Inside a 160 mm tube, a carrier holds an underwater vehicle's electronics. Datum: x aft, y across, z from the tube's axis.

- Front cap: inner face x −177, two M4 threads at y ±15, z −37. It holds the carrier alone when the tube is off. Its recess is 130 across for 4 mm, then 150.
- Rear, x 153: a ring and drawer connector, M4 at y ±23, z 16.
- On top, at z −16, M3: x −133, −25, 83 with y 12, 56; x −133, −25 with y −12, −56; x 11, 62, 113 with y −17, −55. Earth, M4: (133, 45).
- Below: a sprung heat shoe on two 5 mm guides at x −140 and 90, y 0. Each spring pushes up with 21 N.

Leads pass from the front cap to both levels. Load about 1 kg. Dry, warm; 60 a year.

Everything hangs on one level face and two upright ends, so one sheet with two bends will do. I take 5052-H32, which bends well and conducts the earth, 4 mm thick, so that M3 and M4 threads hold in the sheet itself. Handbooks give this temper an inside radius of at least 1.5 times the thickness, so the two bends have 6 mm; a radius of one thickness, 4 mm, would be 2 mm too little, and the bends might crack. The rear bend starts at x 143, clear of the wide part, which ends at 141. Laser and press brake need no tooling at 60 a year.

The level part is 330 mm long and 130 wide, with its top at z −16. The front flange goes down 29 mm to the cap's two screws. The rear one stands up to z 26 and takes the connector, which leaves the way to the front screws free for a long key.

For the first 34 mm the tray is only 60 mm wide. There it enters the cap's recess, and leads pass on both sides to the lower level.

With the tube off, the tray stands out from the front cap. About 1.5 kg with its own weight, at 165 mm, gives 2,430 N mm on 160 mm³, or 15 MPa. Two 5.5 mm holes let the shoe's guides slide.

The model, in CadQuery:

```python
"""Tray."""

import cadquery as cq

CLEAR = {2: 2.4, 3: 3.4, 4: 4.5, 5: 5.5, 6: 6.6, 10: 11}  # clearance holes
SIDES = (-1, 1)  # port, starboard
POD_X = -185
POD_D = 170
POD_CAP_FLANGE = 6
POD_CAP_T = 14
POD_FACE_X = POD_X - POD_CAP_FLANGE
TRAY_T, TRAY_TOP, TRAY_HALF, TRAY_NECK, TRAY_NECK_LEN, TRAY_LEN, TRAY_DROP, TRAY_RISE, TRAY_BEND_R = 4, -16, 65, 30, 34, 330, 29, 46, 6  # the bends' inside radius is 1.5 times the thickness
TRAY_X = POD_FACE_X + POD_CAP_T
TRAY_SCREWS = [(side * 15, -37) for side in SIDES]
DOCK_Y = 16
DOCK_SCREW = 23
DOCK_SCREWS = [(side * DOCK_SCREW, DOCK_Y) for side in SIDES]
SHOE_GUIDES_X = (-140, 90)
TRAY_EARTH = (133, 45)
GUIDE_D = 5
POWER_AT = (-25, 34)
POWER_HOLES = [(x, y) for x in (-108, 0, 108) for y in (-22, 22)]
CONTROL_AT = (-79, -34)
CONTROL_HOLES = [(x, y) for x in (-54, 54) for y in (-22, 22)]
MODULES_X = {"attitude": 11, "switch": 62, "modem": 113}
MODULE_Y = -36
MODULE_SCREW = 19
MODULE_SCREWS = [(x, MODULE_Y + side * MODULE_SCREW) for x in MODULES_X.values() for side in SIDES]
STANDOFFS = [(POWER_AT[0] + x, POWER_AT[1] + y) for x, y in POWER_HOLES] + [(CONTROL_AT[0] + x, CONTROL_AT[1] + y) for x, y in CONTROL_HOLES]


def rounded(corners):
    """A polygon through (x, y, radius)."""
    points = [c[:2] for c in corners]
    sketch = cq.Sketch().polygon(points + points[:1])
    for x, y, r in corners:
        if r:
            sketch = sketch.reset().vertices(cq.NearestToPointSelector((x, y, 0))).fillet(r)
    return sketch.reset()


def tray_plan(front, rear):
    """The tray seen from above, longer by so much at its ends."""
    x0, x1 = TRAY_X, TRAY_X + TRAY_LEN
    half = [(x1 + rear, TRAY_NECK, 0), (x1 - 12, TRAY_NECK, 0), (x1 - 12, TRAY_HALF, 3), (x0 + TRAY_NECK_LEN, TRAY_HALF, 3), (x0 + TRAY_NECK_LEN, TRAY_NECK, 3), (x0 - front, TRAY_NECK, 0)]
    return rounded(half + [(x, -y, r) for x, y, r in half[::-1]])


x0, x1, under, r = TRAY_X, TRAY_X + TRAY_LEN, TRAY_TOP - TRAY_T, TRAY_BEND_R
low, high = TRAY_TOP - TRAY_DROP, under + TRAY_RISE
section = rounded([(x0, low, 0), (x0, TRAY_TOP, r + TRAY_T), (x1 - TRAY_T, TRAY_TOP, r), (x1 - TRAY_T, high, 0), (x1, high, 0),
                   (x1, under, r + TRAY_T), (x0 + TRAY_T, under, r), (x0 + TRAY_T, low, 0)])
plan = cq.Workplane("XY").placeSketch(tray_plan(1, 1)).extrude(POD_D / 2, both=True)

top = cq.Workplane("XY", origin=(0, 0, TRAY_TOP))
front_flange = cq.Workplane("YZ", origin=(x0 + TRAY_T, 0, 0))
rear_flange = cq.Workplane("YZ", origin=(x1, 0, 0))

tray = (
    cq.Workplane("XZ")
    .placeSketch(section)
    .extrude(TRAY_HALF + 1, both=True)
    .intersect(plan)
    # threads at their major diameter
    .copyWorkplane(top).pushPoints(STANDOFFS + MODULE_SCREWS).hole(3, TRAY_T)
    .copyWorkplane(top).pushPoints([TRAY_EARTH]).hole(4, TRAY_T)
    .copyWorkplane(rear_flange).pushPoints(DOCK_SCREWS).hole(4, TRAY_T)
    # clearance holes
    .copyWorkplane(front_flange).pushPoints(TRAY_SCREWS).hole(CLEAR[4], TRAY_T)
    .copyWorkplane(top).pushPoints([(x, 0) for x in SHOE_GUIDES_X]).hole(CLEAR[GUIDE_D], TRAY_T)
)

result = tray
```
